Between a milling chuck's tapered socket and its screw nut, this piece must grip plain round shanks of 8 to 9 mm along at least 22 mm, then open unaided; the nut pushes with up to 13 kN, coolant is present, and runout may be 0.02 mm. From the front face, when open, the socket's mouth lies at 10.3 mm, 16 mm across, tapering 8° a side and 22 mm deep; the nut's seat is 30° a side, up to 17 mm across, within the first 4 mm, and its extracting lip pulls at 4 mm and needs 2.7 mm of clear length behind that, down to 13.8 mm across, though corner radii up to 0.4 mm clear it. We need 20,000 a year from a shop whose thinnest cutting wheel for hard metal is 0.8 mm.

The grip has to shrink by 1 mm and stay parallel, so I slit one sleeve alternately from both ends. Closing takes 3.14 mm of circumference; eight 0.5 mm slots open at each end give 4 mm.

Spring steel lets the 16 beams recover and hardens for wear. It is turned from annealed bar and sawn soft, because sixteen 0.8 mm slots in hard steel would cost 38% of the gripping surface, where 0.5 mm slots cost 24%. Holding rings, cut off afterwards, keep the blank rigid while it is hardened and ground.

The bore is 9 mm. At 27.5 mm long, the piece reaches 20.8 mm into the socket after its 3.6 mm of closing travel. The groove for the lip is 3.2 mm wide with a 13.8 mm root; there the slotted wall has 66.7 mm², so 13 kN gives a mean of 195 N/mm². The slots end in a 32 mm saw's arc, plunged deeper for the front slots so that the thin rear webs end more bluntly.

The part in build123d (millimetres):

```python
"""Collet."""

from math import radians, sqrt, tan
from build123d import *

LENGTH = 27.5
BORE_D = 9  # for an h6 tool shank; runs straight through
MOUTH_D = 9.3  # a small lead-in breaks the bore's edge; the same at the rear
MOUTH_ANGLE = 30
FACE_D = 12.7
HEAD_D = 17
HEAD_LENGTH = 4
NOSE_ANGLE = 30
GROOVE_D = 13.8
GROOVE_WIDTH = 3.2
GROOVE_FILLET = 0.3
TAPER_ANGLE = 8
GAUGE_D = 16
GAUGE_BEHIND_HEAD = 6.3
SHOULDER_CHAMFER = 0.2
REAR_CHAMFER = 0.3
SLOTS = 8  # from each end
SLOT_WIDTH = 0.5
FRONT_WEB = 1.7  # left on the nose cone by a rear slot
REAR_WEB = 3  # left on the taper by a front slot
SAW_D = 32  # each slot ends in the saw's arc
REAR_SAW_DIP = 2.5  # how far the saw reaches into the bore for a rear slot
FRONT_SAW_DIP = 5.5  # deeper for a front slot, so that the thin rear web ends bluntly
SLOT_PITCH = 360 / SLOTS
SHOULDER_Z = -HEAD_LENGTH - GROOVE_WIDTH
LAND_Z = -(HEAD_D - FACE_D) / 2 / tan(radians(NOSE_ANGLE))
MOUTH_LENGTH = (MOUTH_D - BORE_D) / 2 / tan(radians(MOUTH_ANGLE))
FRONT_SAW_OFFSET = BORE_D / 2 - FRONT_SAW_DIP + SAW_D / 2
REAR_SAW_OFFSET = BORE_D / 2 - REAR_SAW_DIP + SAW_D / 2


def nose_r(z):
    return FACE_D / 2 - z * tan(radians(NOSE_ANGLE))


def taper_r(z):
    return GAUGE_D / 2 + (z + HEAD_LENGTH + GAUGE_BEHIND_HEAD) * tan(radians(TAPER_ANGLE))


def saw_lead(offset, r):
    """How far ahead of its centre the saw cuts at radius r, with that centre at offset from the axis."""
    return sqrt((SAW_D / 2) ** 2 - (offset - r) ** 2)


FRONT_SLOT_STOP = REAR_WEB - LENGTH + saw_lead(FRONT_SAW_OFFSET, taper_r(REAR_WEB - LENGTH))
REAR_SLOT_STOP = -FRONT_WEB - saw_lead(REAR_SAW_OFFSET, nose_r(-FRONT_WEB))


def saw_cut(offset, open_end, stop):
    """One slot: what the saw sweeps from an end face to its stop."""
    with BuildPart() as cut:
        with BuildSketch(Plane.XZ):
            with Locations((offset, (open_end + stop) / 2)):
                SlotCenterToCenter(abs(stop - open_end), SAW_D, rotation=90)
        extrude(amount=SLOT_WIDTH / 2, both=True)
    return cut.part


front_slot = saw_cut(FRONT_SAW_OFFSET, 0, FRONT_SLOT_STOP)
rear_slot = saw_cut(REAR_SAW_OFFSET, -LENGTH, REAR_SLOT_STOP)
with BuildPart() as collet:
    with BuildSketch(Plane.XZ) as wall:
        Polygon(
            (BORE_D / 2, MOUTH_LENGTH - LENGTH),
            (MOUTH_D / 2, -LENGTH),
            (taper_r(-LENGTH), -LENGTH),
            (taper_r(SHOULDER_Z), SHOULDER_Z),
            (GROOVE_D / 2, SHOULDER_Z),
            (GROOVE_D / 2, -HEAD_LENGTH),
            (HEAD_D / 2, -HEAD_LENGTH),
            (HEAD_D / 2, LAND_Z),
            (FACE_D / 2, 0),
            (MOUTH_D / 2, 0),
            (BORE_D / 2, -MOUTH_LENGTH),
            align=None,
        )
        fillet(wall.vertices().filter_by_position(Axis.X, GROOVE_D / 2, GROOVE_D / 2), GROOVE_FILLET)
        chamfer(wall.vertices().sort_by_distance((taper_r(SHOULDER_Z), SHOULDER_Z))[0], SHOULDER_CHAMFER)
        chamfer(wall.vertices().sort_by_distance((taper_r(-LENGTH), -LENGTH))[0], REAR_CHAMFER)
    revolve(axis=Axis.Z)
    with PolarLocations(0, SLOTS):
        add(front_slot, mode=Mode.SUBTRACT)
    with PolarLocations(0, SLOTS, start_angle=SLOT_PITCH / 2):
        add(rear_slot, mode=Mode.SUBTRACT)

result = collet.part
```
